This flange ends a flexible vacuum hose and clamps it to an ISO-K DN 100 port; 800 are needed a year, by a shop whose lathes cannot groove an end face. Measured from the sealing face, it is 130 mm across and 12 mm thick, a centering ring enters a recess 102.2 mm across and 4.5 mm deep, and an O-ring seals on the flat outside it; a 3 mm wire ring sits half sunk in the rim at 5 mm, and claws hook 2 mm into the back between 115 and 125 mm diameter. A 304L tube enters from the back and ends 6 mm behind the face, 100.9 mm outside and 98.4 mm inside, and brings up to 85 N·m of bending; the joint must hold 1e-8 mbar with no crevice towards the vacuum, and bear a 150 °C bake.

The port fixes the outside, so the work is in the tube joint and the order of cutting. I use 304L, like the tube, because its low carbon suits welding.

The tube sits in a 101 mm socket, 0.1 mm loose, against a shoulder 6 mm behind the face. The shoulder's bore is 98.4 mm, flush with the tube, so a TIG weld from inside closes the seam on the vacuum side. Between recess and socket a land 1.5 mm thick remains, close to the tube's 1.25 mm wall there, so both melt evenly.

Forging dies would not pay at 800 a year. I turn the flange from hollow bar, back first, then cut the sealing face and recess in one chucking so that they run true to each other. The claw groove is milled. About 4 mm of metal remains between it and the wire groove. Exposed edges are broken 0.3 mm.

CAD program (CadQuery, mm):

```python
"""Flange. The sealing face lies on z = 0."""

import cadquery as cq

EDGE = 0.3  # broken edges
CORNER_R = 0.4  # inside corners
FLANGE_D = 130
FLANGE_T = 12
RECESS_D = 102.2  # takes the lip of an ISO 100 centering ring
RECESS_DEPTH = 4.5
WIRE_R = 1.5  # rim groove for the wire ring of a bolted collar
WIRE_AT = 5
CLAW_OUT_D = 125  # groove for ISO-K claw clamps
CLAW_IN_D = 115
CLAW_DEPTH = 2
SEAT_AT = 6  # sealing face to the tube's end, where the inside weld runs
NECK_D = 101.6  # the tube, before its end is turned down to 100.9
NECK_WALL = 1.6
BORE = NECK_D - 2 * NECK_WALL
SOCKET_D = 101  # takes the tube's turned end


def rims(part, *places):
    """The circular edges of a part at each (diameter, z)."""
    circles = part.edges("%CIRCLE")
    return circles.filter(
        lambda e: any(abs(2 * e.radius() - d) + abs(e.Center().z - z) < 0.01 for d, z in places)
    )


recess = cq.Workplane("XY").circle(RECESS_D / 2).extrude(RECESS_DEPTH)
wire_groove = cq.Solid.makeTorus(FLANGE_D / 2, WIRE_R, cq.Vector(0, 0, WIRE_AT), cq.Vector(0, 0, 1))

flange = (
    cq.Workplane("XY")
    .circle(FLANGE_D / 2)
    .extrude(FLANGE_T)
    .cut(recess)
    .faces(">Z")
    .workplane()
    .cboreHole(BORE, SOCKET_D, FLANGE_T - SEAT_AT)
    .faces(">Z")
    .workplane()
    .circle(CLAW_OUT_D / 2)
    .circle(CLAW_IN_D / 2)
    .cutBlind(-CLAW_DEPTH)
    .cut(cq.Workplane(obj=wire_groove))
)
flange = rims(flange, (FLANGE_D, WIRE_AT - WIRE_R), (FLANGE_D, WIRE_AT + WIRE_R)).fillet(EDGE)
flange = flange.faces("<Z or >Z").edges().chamfer(EDGE)
flange = rims(flange, (BORE, RECESS_DEPTH)).chamfer(EDGE)
flange = rims(flange, (RECESS_D, RECESS_DEPTH), (SOCKET_D, SEAT_AT)).fillet(CORNER_R)

result = flange
```
